This former carries the high-voltage winding of a 20 kHz transformer, potted in epoxy under vacuum. One goes into each of 500 transformers a year.

- It slips over an earthed ferrite leg, 30 mm round as sintered, between yokes 84 mm apart.
- Another winding stands beside it, so it may be 64 mm in diameter at most.
- The winding has 408 turns and needs about 355 mm² of section in all. One end is earthed; the other reaches 15 kV peak when the arc strikes.
- A single sense turn, in a space 3 mm wide, lies at the earthed end.
- Two terminal posts, 8 mm in diameter, stand on the outside, one at each end, 77.2 mm apart on one line. Their pegs are 2.95 mm in diameter and 6 mm long.
- The wire must pass from one part of the winding to the next without crossing turns at a very different voltage.
- Resin must reach every gap.

Fifteen kilovolts across one deep coil would put start and finish close together. I split the winding into six grooves, so each holds 68 turns and 2.5 kV. Each is 8.5 mm wide and wound from 38 to 52 mm diameter: 6 x 59.5 = 357 mm². Walls of 3 mm part them, and the 62 mm rim stands 5 mm above the turns.

Under the grooves 3.4 mm of material remains towards the earthed leg, so the last section stresses it with 15 / 3.4 = 4.4 kV/mm. G10 glass laminate bears that, and epoxy bonds to it. Turning it from tube suits grooves like these, and 500 a year need no mould.

The bore is 31.2 mm and the length 82.4 mm, which gives play for sintered ferrite and a way in for the resin. A slot 3 mm wide through each wall, down to 1 mm above the groove's floor, lets the wire cross to the next section. The end cheeks, 5.2 mm thick, have 3 mm holes for the posts' pegs, in line with the slots.

CAD program (FreeCAD, mm):

```python
"""Secondary bobbin."""

import FreeCAD as App
import Part
from FreeCAD import Vector

BOBBIN_D, BOBBIN_L, BOBBIN_BORE, BOBBIN_CHEEK = 62, 82.4, 31.2, 5.2  # with play for cores as sintered
SECONDARY = (38, 52)
SENSE = (38, 41)
SECTIONS, SECTION_W, SECTION_PITCH, SENSE_W, CROSSOVER_W = 6, 8.5, 11.5, 3, 3
TERMINAL_PEG = (3, 6)
EDGE = 0.4
X, Z = Vector(1, 0, 0), Vector(0, 0, 1)
SIDES = (-1, 1)


def ring(inside, outside, start, end):
    """A tube about z."""
    base = Vector(0, 0, start)
    tube = Part.makeCylinder(outside / 2, end - start, base)
    return tube.cut(Part.makeCylinder(inside / 2, end - start, base))


WINDING_L = BOBBIN_L - 2 * BOBBIN_CHEEK
SECTION_PLACES = [(WINDING_L - SECTION_W) / 2 - k * SECTION_PITCH for k in reversed(range(SECTIONS))]
SENSE_PLACE = (SENSE_W - WINDING_L) / 2
SECONDARY_ROOMS = [(SENSE, SENSE_W, SENSE_PLACE), *[(SECONDARY, SECTION_W, z) for z in SECTION_PLACES]]


def spool(rooms):
    """A cylinder a little shorter than the core's window, with grooves down to the windings' inside."""
    body = Part.makeCylinder(BOBBIN_D / 2, BOBBIN_L, Vector(0, 0, -BOBBIN_L / 2))
    body = body.rotated(Vector(0, 0, 0), Z, 180)
    for diameters, width, z in rooms:
        body = body.cut(ring(diameters[0], BOBBIN_D + 2, z - width / 2, z + width / 2))
    return body


def crossover_slot():
    """Through the walls between the secondary's grooves."""
    # one box from the sense groove to the last section, clear of the grooves' roots
    start, end = SENSE_PLACE, SECTION_PLACES[-1]
    corner = Vector(SECONDARY[0] / 2 + 1, -CROSSOVER_W / 2, start)
    return Part.makeBox(BOBBIN_D / 2, CROSSOVER_W, end - start, corner)


def bobbin(rooms):
    body = spool(rooms)
    body = body.cut(Part.makeCylinder(BOBBIN_BORE / 2, BOBBIN_L, Vector(0, 0, -BOBBIN_L / 2)))
    rims = [e for e in body.Edges if abs(abs(e.CenterOfMass.z) - BOBBIN_L / 2) < 1e-4]
    body = body.makeChamfer(EDGE, rims)
    depth = TERMINAL_PEG[1] + 1
    for s in SIDES:
        bottom = Vector(BOBBIN_D / 2 - depth, 0, s * (BOBBIN_L - BOBBIN_CHEEK) / 2)
        body = body.cut(Part.makeCylinder(TERMINAL_PEG[0] / 2, depth + 1, bottom, X))
    return body


result = bobbin(SECONDARY_ROOMS).cut(crossover_slot())
Part.show(result)
```
